A 0.9 mm steel needle tube stands loose in a polypropylene hub, and this part must fix and seal it there. Take the hub's front face as zero and measure depths into the hub.

The tube's end rests on a conical seat at depth 5.9. Round it the hub's bore is 1.0 mm at 5.6, 1.05 mm at 2.9, 1.66 mm at 2.5 and 1.69 mm at 0.4, and flares to 1.9 mm at the face. Four grooves, 0.3 mm wide and 0.04 mm deep, lie at 0.7, 1.2, 1.7 and 2.2. The front face is 2.7 mm across and plasma treated, as is the bore.

The tube is pulled with 54 N and the liquid inside reaches 3 bar. Of the 38.1 mm of tube in front of the hub, 35.5 mm must stay bare. Sterilising reaches 55 °C. We make 50 million a year.

The gap in the guide is only 0.05 to 0.075 mm a side, so a solid insert is out. A liquid that sets can fill it: epoxy, dosed round the seated tube with the hub upright, then cured in an oven, where it thins and wicks down to the seat.

It fills everything from the seat to the front face and covers that face too. This gives 28 mm² on the hub, or 54 / 28 = 1.9 MPa. On the steel it is 7.5 mm long, so π x 0.9 x 7.5 = 21 mm² carries 2.5 MPa. Epoxy in the four grooves keys the plug should the bond to polypropylene weaken.

In front it rises as a cone, from 2.7 mm across at the face to 1.0 mm at a height of 1.6 mm. That leaves no crevice round the tube and 36.5 mm bare. Surface tension shapes the cone, between the rim of the face and the tube, while the epoxy is still liquid. The cone also takes up scatter in the dose of about 8.6 mm³.

The model, in OpenSCAD:

```openscad
// Epoxy plug, about Z, with z = 0 at the hub's rear face. The front face, from which the brief measures depths, is at z = HUB_L.

$fn = 96;

HUB_L = 17.4;
NOSE_D = 2.7;
DRAFT = 0.5;
TAPER = 2 * tan(DRAFT);  // on the diameter
TUBE_D = 0.9;
TUBE_START = 11.5;
SEAT_ANGLE = 10;  // the tube's end stands in a conical seat
GUIDE_D = 1.0;
GUIDE_END_D = 1.05;
WELL_START = 14.5;
WELL_D = 1.65;
WELL_MOUTH_D = 1.9;
WELL_CONE = 0.4;
// ring grooves that back up the bond and strip at under 5%
KEYS = 4;
KEY_PITCH = 0.5;
KEY_W = 0.3;
KEY_DEPTH = 0.04;
CONE_H = 1.6;
CONE_MID_D = 1.8;
CONE_TOP_D = 1.0;
SEAT_END = TUBE_START + (GUIDE_D - TUBE_D) / 2 / tan(SEAT_ANGLE);
CURVE_STEPS = 16;  // per span of the cone's curve

top = HUB_L + CONE_H;

// [diameter, z] points as the [radius, z] points of a half section.
function radii(points) = [for (p = points) [p[0] / 2, p[1]]];

function well(z, depth = 0) = [WELL_D + TAPER * (z - WELL_START) + 2 * depth, z];

// What the epoxy fills, from the tube's end to the nose: seat, guide bore, a cone, the ring grooves and a flared mouth.
function glue_wall() = [
    [TUBE_D, TUBE_START],
    [GUIDE_D, SEAT_END],
    [GUIDE_END_D, WELL_START],
    well(WELL_START + WELL_CONE),
    for (k = [0 : KEYS - 1])
        let (z = (WELL_START + HUB_L) / 2 + (k - (KEYS - 1) / 2) * KEY_PITCH)
        each [
            well(z - KEY_W / 2),
            well(z - KEY_W / 4, KEY_DEPTH),
            well(z + KEY_W / 4, KEY_DEPTH),
            well(z + KEY_W / 2)
        ],
    well(HUB_L - WELL_CONE),
    [WELL_MOUTH_D, HUB_L]
];

// Point at t = 0..1 of the cubic from p to q, with end slopes m and n over a length h.
function cubic(p, q, m, n, h, t) =
    (2 * pow(t, 3) - 3 * pow(t, 2) + 1) * p
    + (pow(t, 3) - 2 * pow(t, 2) + t) * h * m
    + (3 * pow(t, 2) - 2 * pow(t, 3)) * q
    + (pow(t, 3) - pow(t, 2)) * h * n;

// Direction dir, as long as v by the sum of the coordinates.
function scaled(dir, v) =
    dir * (abs(v[0]) + abs(v[1])) / (abs(dir[0]) + abs(dir[1]));

// Smooth curve through three points, with the directions at its ends.
function spline(p, start_dir, end_dir) =
    let (
        h0 = norm(p[1] - p[0]),
        h1 = norm(p[2] - p[1]),
        d0 = (p[1] - p[0]) / h0,
        d1 = (p[2] - p[1]) / h1,
        bend = (d1 - d0) / (h0 + h1),
        m0 = scaled(start_dir, d0 - h0 * bend),
        m2 = scaled(end_dir, d1 + h1 * bend),
        m1 = (3 * (h1 * d0 + h0 * d1) - h1 * m0 - h0 * m2) / (2 * (h0 + h1))
    )
    [
        for (i = [0 : CURVE_STEPS - 1])
            cubic(p[0], p[1], m0, m1, h0, i / CURVE_STEPS),
        for (i = [0 : CURVE_STEPS])
            cubic(p[1], p[2], m1, m2, h1, i / CURVE_STEPS)
    ];

module plug() {
    // It lines the guide bore down to the seat, fills the well, covers the nose and climbs the tube
    rotate_extrude()
        polygon(concat(
            radii(concat([[TUBE_D, top]], glue_wall())),
            spline(
                radii([[NOSE_D, HUB_L], [CONE_MID_D, HUB_L + CONE_H / 2], [CONE_TOP_D, top]]),
                [-1, 3], [-1, 4]
            )
        ));
}

plug();
```
